Each driven wheel of a 149 kg laden trolley hangs on a swing arm, held between two upright supports on a welded steel chassis. This is the support nearer the wheel. Datum: the arm's pivot axis.

- Carry a 10 mm pivot pin at the datum, and an 8 mm damper pin 15 mm behind and 85 mm above it.
- Keep the inner face 22 mm outboard of the arm's middle.
- The chassis floor, 3 mm thick, has its top 50 mm above the pivot and may be slotted.
- A cross beam, 25 mm high, stands on the floor with its rear face 17.5 mm ahead of the pivot.
- With the robot's whole weight on the two driven wheels in a full stop, the pivot pin pushes 1.2 kN up and 0.9 kN back, and the damper pin 0.6 kN forward.
- Both pins must line up with the other support.
- Dusty, dry floor. 600 a year.

One flat plate can hold both pins, so their distance doesn't depend on a weld. I cut it by laser from 4 mm S235. The upper part is 64.5 mm long and 40 mm high, or 51 mm at the damper eye. It stands on the floor and butts against the cross beam. A hanger 32 mm wide drops through a slot in the floor to the pivot.

The hanger is most stressed at the floor's underside: 900 N x 47 mm over 4 x 32² / 6 = 683 mm³ is 62 MPa, plus 9 MPa from the upward push. S235 yields at 235 MPa. Both eyes have a 16 mm outer radius, which leaves 11 mm of metal round the pivot hole. Welding pulls plates out of line, so the laser must cut both holes 1 mm smaller than drawn, to 9 and 7 mm; they are drilled and reamed to the drawn sizes afterwards, together with the other support.

CAD program (CadQuery, mm):

```python
"""Pivot lug.
x points forward from the wheel's axle, y up from the top of the chassis floor, and z = 0 is the middle of the plate's thickness.
The pivot axis, the brief's datum, is at x = 135, y = -50."""

import cadquery as cq

CASTOR_H = 102
PAN_T = 3
FLOOR_Z = CASTOR_H + PAN_T
POST = 25
PLATE_T = 4
FRONT_POST_Y = 140
BEAM_Y = FRONT_POST_Y + POST
PIVOT = (135, 55)
ANCHOR = (120, 140)
PIVOT_D = 10
EYE_PIN_D = 8
STRINGER_H = 40
LUG_R = 16
rear_y = ANCHOR[0] - 2 * LUG_R

pivot, eye = (PIVOT[0], PIVOT[1] - FLOOR_Z), (ANCHOR[0], ANCHOR[1] - FLOOR_Z)
base = cq.Workplane("XY", origin=(0, 0, -PLATE_T / 2))
lug = (
    base.moveTo(pivot[0] - LUG_R, 0)
    .lineTo(pivot[0] - LUG_R, pivot[1])
    .threePointArc((pivot[0], pivot[1] - LUG_R), (pivot[0] + LUG_R, pivot[1]))
    .lineTo(pivot[0] + LUG_R, 0)
    .close()
    .extrude(PLATE_T)
)
plate = (
    base.moveTo(rear_y, 0)
    .rect(BEAM_Y - POST / 2 - rear_y, STRINGER_H, centered=False)
    .extrude(PLATE_T)
    .union(lug)
    .union(base.moveTo(*eye).circle(LUG_R).extrude(PLATE_T))
)
plate = (
    plate.faces(">Z")
    .workplane(origin=(0, 0, 0))
    .pushPoints([pivot])
    .hole(PIVOT_D)
    .faces(">Z")
    .workplane(origin=(0, 0, 0))
    .pushPoints([eye])
    .hole(EYE_PIN_D)
)

result = plate
```
